An air cylinder drives a sliding carriage through a coil spring. This rod lengthens the piston rod, guides the spring and lifts the carriage on the way back.

Datum: the rod's upper end, distances downwards.
- Above: M6 piston rod, 7.7 mm of thread entering, with a washer and lock nut on top. The rod must be held while the nut is tightened.
- Spring: 13 mm outside, 9.4 mm inside, between that washer and the carriage. It presses with 35 N as fitted.
- Carriage: a bridge from 61.7 to 73.7 mm with a 6.5 mm hole. It must be free to find its own line.
- The rod may overrun the carriage by 20 mm, then must stop solidly against it.
- Lifting: through an M4 washer, 9 mm outside, and an M4 × 12 screw at the lower end.
- Forces: 121 N down, 104 N up, with every screw driven.
- 400 a year, used in workshop air.

Everything here is round and on one axis, so the rod is turned from stainless 303, which needs no coating inside a rubbing spring.

The upper 41.7 mm is 9 mm in diameter and guides the spring with 0.2 mm clearance all round. The lower 32 mm is 6 mm in diameter and floats in the 6.5 mm hole, so the cylinder and the carriage need not be exactly in line. The step between them stands 20 mm above the bridge and is the solid stop.

The total length of 73.7 mm brings the lower end level with the bridge's underside, where the washer bears.

The M4 thread leaves a 1 mm wall in the 6 mm end. In lifting, this end carries the cylinder's 104 N and the spring's 35 N, which also pulls the washer against the bridge. That is 139 N on 15.7 mm², or 8.9 MPa, which is little for this steel. The M6 thread is 11.5 mm deep, more than the piston rod uses. A 3 mm cross hole, 22 mm down and clear of that thread, takes a pin to hold the rod while the nut is locked.

The model, in FreeCAD:

```python
"""Push rod. Lengthens the piston rod and guides the cushion spring; its shoulder ends the cushion's travel."""

import math
import FreeCAD as App
import Part
from FreeCAD import Vector

CUSHION = 20  # the piston's overtravel against its spring
CHAMFER = 0.3  # lead-in chamfer on small ends
POINT = math.tan(math.radians(31))  # height of a 118 degree drill point for each mm of radius
METRIC = {3: (0.5, 3.4, 6.5, 5.5, 2.5), 4: (0.7, 4.5, 8, 7, 3), 5: (0.8, 5.5, 9.5, 8.5, 4), 6: (1, 6.6, 11, 10, 5)}
NUT_M6_H = 5.2
WASHER_M6_H = 1.6
CARRIAGE_Z = -64
HEAD_T = 14
CYL_ROD = 6
CYL_ROD_OUT = 22
ROD_NUT_Z = HEAD_T - CYL_ROD_OUT - 1.5 - NUT_M6_H  # clear of the thread's run-out
BRIDGE_TOP = -14
BRIDGE_LOW = -26
PUSH_D, PUSH_TAIL, TOMMY_D, TOMMY_AT = 9, 6, 3, 22
PUSH_Z = ROD_NUT_Z - WASHER_M6_H
PUSH_L = PUSH_Z - (CARRIAGE_Z + BRIDGE_LOW)
PUSH_TAIL_L = BRIDGE_TOP - BRIDGE_LOW + CUSHION
ROD_TAP = 13
UP = Vector(0, 0, 1)
DOWN = Vector(0, 0, -1)
LEFT = Vector(-1, 0, 0)


def tapped(at, way, size, depth):
    pitch = METRIC[size][0]
    r = (size - pitch) / 2
    thread = Part.makeCylinder(size / 2, depth, at, way)
    core = Part.makeCylinder(r, 3 * pitch, at + way * depth, way)
    tip = Part.makeCone(r, 0, r * POINT, at + way * (depth + 3 * pitch), way)
    return thread.multiFuse([core, tip])


tail = Part.makeCylinder(PUSH_TAIL / 2, PUSH_TAIL_L, Vector(0, 0, -PUSH_L))
body = Part.makeCylinder(PUSH_D / 2, PUSH_L - PUSH_TAIL_L, Vector(0, 0, PUSH_TAIL_L - PUSH_L))
rod = tail.fuse(body).removeSplitter()
ends = [e for e in rod.Edges if abs(e.CenterOfMass.z) < 1e-4 or abs(e.CenterOfMass.z + PUSH_L) < 1e-4]
rod = rod.makeChamfer(CHAMFER, ends)

PUSH_HOLES = [tapped(Vector(0, 0, 0), DOWN, CYL_ROD, 11.5), tapped(Vector(0, 0, -PUSH_L), UP, 4, ROD_TAP)]
TOMMY_HOLE = Part.makeCylinder(TOMMY_D / 2, 2 * PUSH_D, Vector(PUSH_D, 0, -TOMMY_AT), LEFT)  # a pin in it holds the rod while its nut is locked

for hole in [*PUSH_HOLES, TOMMY_HOLE]:
    rod = rod.cut(hole)

result = rod.removeSplitter()
Part.show(result)
```
